- A gloved hand carries one side of a wafer pod by this piece. It must bear 90 N upward, the whole pod's weight.
- Datum: the pod's wall, x rearward from the wafers' axis, y up from the seat's centreline.
- The seat is a dovetail channel between rails 7 high, bevelled 35° and open to the rear. It runs from x −109 to 23, is 85 high in front and widens 6° a side.
- In front of it the rails leave a gap 21 high. There a catch stands on the wall, 9 high and 1.6 proud, with its steep face forward at x −128 and its slope to the rear.
- Ahead of the catch, the back of the door frame slopes from the wall at x −134 to 18 off it at x −135.
- Nothing may stand more than 70 off the wall.
- Fitted and removed by hand, without tools. Washed, then dried at 70 °C. No metal.
- Yearly need: 20,000.

The channel takes the load if the foot fills it, so I only need something to stop the handle sliding back out. A tab in front of the foot, 18 mm wide and about 2 thick, rides up the catch and drops its window over it. Lifting 1.6 mm over 19 mm strains it by 1.5 x 2.15 x 1.6 / 19² = 1.4%, which polycarbonate stands for a few fittings. The tab's end is cranked 2.6 mm off the wall to start up the catch, but on the pod no fingernail gets under it: the end stops less than 0.5 mm short of the door frame, and from above or below the opening is only about 4 mm wide. So the tab has a fin to pinch and pull, 2 mm thick, along the middle of its outer face from x −133 to −120, and standing 12 mm off the wall. Gloved fingers have about 38 mm there between the door frame and the grip. The window stays open below it for the catch. The fin stiffens the tab from 11 mm on, which raises the strain to 1.43 x 19³ / (19³ - 8³) = 1.5%, still fit for a few fittings. Pulled at the fin's middle, 17.5 mm from the foot, the tab lifts at about 2300 x 0.015 x (18 x 2.15²/6) / 17.5 = 27 N. If the glove's friction is 0.4, that takes a pinch of 27 / (2 x 0.4) = 34 N, and a thumb and finger manage about 50 N. So the handle comes off by hand.

The grip stands 46 mm out, which leaves about 34 mm for gloved fingers. It is 36 mm high. A solid bar would sink in the mould, so grooves from outside leave a thin web with ribs. If one leg takes all 90 N at 38 mm from the foot, its web alone, at least 2.4 mm thick, sees 90 x 38 / (2.4 x 36²/6) = 7 MPa.

Injection moulded polycarbonate does this in one piece. Two openings drain the foot.

The part in CadQuery (millimetres):

```python
"""Handle right."""

from math import radians, tan
import cadquery as cq

DRAFT = 1
FINE_DRAFT = 0.6
BODY_H = 141.5
BEVEL = 35
HANDLE_SEAT = dict(front=-109, rear=23, half=42.5, splay=6, corner=7)
TAB_L = 25
TAB_WINDOW = (6, 10)
TAB_CATCH = 19
TAB_CRANK, TAB_LIP = 20.5, 2.6  # where its end rises off the wall, and how far
TAB_FIN, FIN_T, FIN_OUT = (11, 24), 2, 12  # its fin: both ends from the foot's front edge, thickness, height off the wall
GRIP_OUT = 46
GRIP_H = 36
GRIP_RIBS = 5


def slope(angle):
    return tan(radians(angle))


def dovetail(height, front, rear, half, splay, corner):
    """A bevelled foot, which widens to the rear, so that it slides in from there."""
    wide = half + (rear - front) * slope(splay)
    outline = (
        cq.Sketch()
        .polygon([(front, -half), (rear, -wide), (rear, wide), (front, half), (front, -half)])
        .vertices()
        .fillet(corner)
    )
    return cq.Workplane("XY").placeSketch(outline).extrude(height, taper=BEVEL)


def snap_tab():
    """The springy tab in front of a handle's foot: its window drops over a ramp, and a fin to pinch and pull lifts it off."""
    front = HANDLE_SEAT["front"]
    window = (
        cq.Workplane("XY", origin=(front - TAB_CATCH + TAB_WINDOW[0] / 2, 0, 0))
        .rect(*TAB_WINDOW)
        .extrude(3)
    )
    # the fin starts inside the tab, and leaves the room under the raised end free
    under = cq.Workplane("XY", origin=(front - TAB_L, 0, 0)).rect(2 * (TAB_L - TAB_CRANK), 2 * FIN_T).extrude(TAB_LIP + 0.5)
    fin = (
        cq.Workplane("XY", origin=(front - sum(TAB_FIN) / 2, 0, 1))
        .rect(TAB_FIN[1] - TAB_FIN[0], FIN_T)
        .extrude(FIN_OUT - 1, taper=DRAFT)
        .cut(under)
    )
    return (
        cq.Workplane("XZ", origin=(front, 0, 0))
        .polyline([(3.5, 0), (3.5, 2.4), (-TAB_CATCH, 1.9), (-TAB_CRANK, TAB_LIP + 1.8), (-TAB_L, TAB_LIP + 1.8), (-TAB_L, TAB_LIP),
                   (-TAB_CRANK - 1.3, TAB_LIP), (-TAB_CRANK, 0)])
        .close()
        .extrude(9, both=True)
        .union(fin)
        .cut(window)
    )


GRIP_PATH = [(-112, 18), (-66, 18), (-16, -26), (34, -26)]  # middle of the grip, seen from the side
GRIP_FRONT, GRIP_REAR, GRIP_T, GRIP_WEB, RIBS_END = -97, 19, 8, 3.4, -32
DRAINS, HANDLE_END = [(-82, -24), (-82, -33)], HANDLE_SEAT["rear"] - 3


def grip_band(low, high):
    """A strip of the grip between two heights over its middle, seen from the side."""
    points = [(x, y + low) for x, y in GRIP_PATH] + [(x, y + high) for x, y in reversed(GRIP_PATH)]
    return (
        cq.Sketch()
        .polygon(points + points[:1])
        .vertices(cq.selectors.BoxSelector((-100, -100, -1), (0, 100, 1)))
        .fillet(40)
    )


def grip_bow(inset, taper=0):
    """The grip's bow seen from above, or what lies so far inside it."""
    corners = [(GRIP_FRONT - 2, -20), (GRIP_REAR + 1, -20), (GRIP_REAR - 2, GRIP_OUT), (GRIP_FRONT + 6, GRIP_OUT)]
    plan = cq.Wire.makePolygon([cq.Vector(x, 45, z) for x, z in corners], close=True)
    plan = plan.fillet2D(18, [v for v in plan.Vertices() if v.Z > 0])
    if inset:
        plan = plan.offset2D(-inset)[0]
    return cq.Workplane("XZ", origin=(0, 45, 0)).add(plan).toPending().extrude(100, taper=taper)


def finger_room():
    return grip_bow(GRIP_T - 1.2, DRAFT)


# leans for the slide that forms the finger room
HANDLE_FACE = cq.Plane(origin=(0, 0, 3.95), xDir=(1, 0, 0), normal=(0, slope(FINE_DRAFT), 1))
REAR_FACE = cq.Plane(origin=(HANDLE_END, 0, 0), xDir=(0, 1, 0), normal=(1, 0, slope(DRAFT)))

step = (GRIP_H - 3) / (GRIP_RIBS - 1)

# the inner ribs stop short of the rear bend
rear = (
    grip_band(-GRIP_H / 3, GRIP_H / 3)
    .push([(RIBS_END + GRIP_H, 0)])
    .rect(GRIP_H * 2, BODY_H, mode="i")
)
flutes = cq.Workplane("XY", origin=(0, 0, GRIP_OUT)).placeSketch(rear).extrude(-GRIP_OUT, taper=FINE_DRAFT)
for k in range(GRIP_RIBS - 1):
    band = grip_band(3 + step * k - GRIP_H / 2 - 0.5, step * (k + 1) - GRIP_H / 2 + 0.5)
    flutes = flutes.union(
        cq.Workplane("XY", origin=(0, 0, GRIP_OUT)).placeSketch(band).extrude(-GRIP_OUT, taper=FINE_DRAFT)
    )
flutes = flutes.cut(grip_bow(GRIP_T - GRIP_WEB))

grip = (
    cq.Workplane("XY")
    .placeSketch(grip_band(-GRIP_H / 2, GRIP_H / 2))
    .extrude(GRIP_OUT + 1, taper=FINE_DRAFT)
    .intersect(grip_bow(0))
    .cut(finger_room())
    .cut(flutes)
)

drains = (
    cq.Workplane("XY", origin=(0, 0, 5))
    .pushPoints(DRAINS)
    .placeSketch(cq.Sketch().rect(5, 7).vertices().fillet(1.5))
    .extrude(-5, taper=3)
)
handle = (
    dovetail(6, **HANDLE_SEAT)
    .cut(cq.Workplane(HANDLE_FACE).rect(400, 400).extrude(20))
    .cut(cq.Workplane(REAR_FACE).rect(400, 100).extrude(20))
    .cut(drains)
    .union(grip)
    .union(snap_tab())
)

result = handle
```
